Needed: the small fitting on top of a lamp's wire frame that the shade rests on and is fastened to.

- The frame's top is a level 3 mm steel wire, already nickel plated, straight for 20 mm. Its centre is 3.5 mm below the shade's seat, which is the datum.
- The shade rests on the seat with a steel washer, 30 mm across and 1.5 mm thick, with a 7 mm hole.
- A finial with a 1/4-27 thread, tapped 10 mm deep, clamps the washer from above.
- The shade weighs about 0.25 kg. If it hangs out of level, a firm hand must be able to tilt it about the wire, and it must then stay.
- The bulb's top is 34.7 mm below the seat, so expect heat; keep at least 20 mm from the glass.
- 30,000 a year.

A headed, threaded pin at 30,000 a year is a cold-heading job, and C10C is soft enough both to head and to crimp afterwards. It is nickel plated like the wire.

The head is 12 mm across, which gives the washer a broad seat round its 7 mm hole, and 6 mm deep. A slot across it takes the wire, with 2 mm of metal left above. Once the wire is in, the slot's sides are pressed together under it until about 1 mm stays open. The head then grips the wire by friction: it can be tilted to level the shade and holds the new position. A weld would fix any error for good.

The shank stands 9 mm above the seat. Less the washer, 7.5 mm remains for the finial, which doesn't bottom in its 10 mm thread. The thread is rolled, with 1 mm left plain under it, hidden in the washer's thickness. The head's lower end stays nearly 29 mm above the bulb.

The model, in CadQuery:

```python
"""Harp stud. Its slotted head is crimped round the harp's wire, on which a firm hand can tilt it to level the shade."""

import math

import cadquery as cq

LEAD_IN = 0.7
EDGE = 0.3
WIRE_D = 3
FINIAL_THREAD = 6.35
HEAD_D = 12
HEAD_T = 6
HEAD_ROOF = 2
SHANK_L = 9


def headed_stud(head):
    shank = cq.Workplane("XY").circle(FINIAL_THREAD / 2).extrude(SHANK_L).faces(">Z").edges().chamfer(LEAD_IN)
    return (
        cq.Workplane("XY")
        .circle(HEAD_D / 2)
        .extrude(-head)
        .faces("<Z").edges().fillet(0.5)
        .faces(">Z").edges().fillet(EDGE)
        .union(shank)
    )


r = WIRE_D / 2
w = WIRE_D / 6  # half the width of the crimped slot
h = math.sqrt(r**2 - w**2)  # from the wire's centre to where the slot meets its bore

slot = (
    cq.Workplane("YZ", origin=(0, 0, -HEAD_ROOF))
    .moveTo(-w, 0)
    .lineTo(w, 0)
    .lineTo(w, -r + h)
    .threePointArc((r, -r), (w, -r - h))
    .lineTo(w, -HEAD_T)
    .lineTo(-w, -HEAD_T)
    .lineTo(-w, -r - h)
    .threePointArc((-r, -r), (-w, -r + h))
    .close()
    .extrude(HEAD_D, both=True)
)

result = headed_stud(HEAD_T).cut(slot)
```
